Rollers that carry steel plate sit between two side plates, alternately at the left and the right. Each turns on one of these fixed axles.

The datum is the inner face of the side plate next to the roller.
- Side plates: 8 mm thick, inner faces 124 mm apart, with reamed 15 mm holes that set the roller's height.
- Roller set: 62 mm long with its bearings, distance tube and side rings, 20 mm bore. It must be held endwise against the side plate.
- Neighbouring rollers turn beside the free half, 25 mm from the axis.
- The axle also ties the side plates together, and can be fastened only from outside them.
- Load: a warped plate may put 4.9 kN on a single roller.
- One design must serve both hands.
- 840 a year.

The bearings give a 20 mm journal. Taking the roller's load as a point 31 mm from one plate, the bending moment is 4.9 kN × 93/124 × 31 mm = 114 N·m. Over 785 mm³ that is 145 N/mm², which plain C45 bar takes.

The journal is 62 mm long, exactly the roller set. Beyond it the axle thickens to 25 mm, and this shoulder holds the set against the side plate without a separate sleeve. It stays 12.5 mm clear of the neighbouring rollers. Turned end for end, the same axle serves the other side.

At each end a 14.9 mm spigot sits in the reamed hole, so the hole sets the height and not the screw. The spigot is 6 mm long in an 8 mm plate, so the screw's head clamps the plate and not the axle's end. M10 threads, 22 mm deep, take these screws.

Every feature is round and on one axis. At 840 a year that makes it a quick bar job on a lathe.

The part in CadQuery (millimetres):

```python
"""Axle."""

import math
import cadquery as cq

G18, G38, G12, M22 = 9.728, 16.662, 20.955, 22
THREAD = {3: (0.5, 2.5), 4: (0.7, 3.3), 5: (0.8, 4.2), 6: (1, 5), 8: (1.25, 6.8), 10: (1.5, 8.5), 12: (1.75, 10.2), 16: (2, 14),
          G18: (0.907, 8.8), G38: (1.337, 15), G12: (1.814, 19), M22: (1.5, 20.5)}
ARM_T = 8
TRACK_W = 140
ROLLER_W = 54
AXLE_D, SLEEVE_D, RING_T = 20, 25, 4
SPIGOT_D, SPIGOT_L = {10: 15, 12: 17}, 6  # by the axle's thread; they set the rollers' height
AXLE_L = TRACK_W - 2 * ARM_T


def tap(body, face, size, depth):
    """A blind thread, drilled three pitches deeper."""
    pitch, core = THREAD[size]
    body = body.faces(face).workplane().hole(size, depth)
    return body.faces(face).workplane().hole(core, depth + math.ceil(3 * pitch))


def turn(profile):
    """Revolves a half section (radius, height)."""
    return cq.Workplane("XZ").polyline(profile).close().revolve(360, (0, 0, 0), (0, 1, 0))


JOURNAL_L = ROLLER_W + 2 * RING_T


def axle(thread):
    """The bearings sit on the journal; the thicker half fills the free side between the side plates, and a spigot at each end sits in its plate."""
    r, big, spigot, end = AXLE_D / 2 - 0.005, SLEEVE_D / 2, SPIGOT_D[thread] / 2 - 0.05, AXLE_L + SPIGOT_L
    body = turn([(0, -SPIGOT_L), (spigot - 0.7, -SPIGOT_L), (spigot, 0.7 - SPIGOT_L), (spigot, 0), (r - 0.3, 0), (r, 0.3), (r, JOURNAL_L), (big, JOURNAL_L), (big, AXLE_L - 0.5),
                 (big - 0.5, AXLE_L), (spigot, AXLE_L), (spigot, end - 0.7), (spigot - 0.7, end), (0, end)])
    body = tap(body, "<Z", thread, 2 * thread + 2)
    return tap(body, ">Z", thread, 2 * thread + 2)


result = axle(10)
```
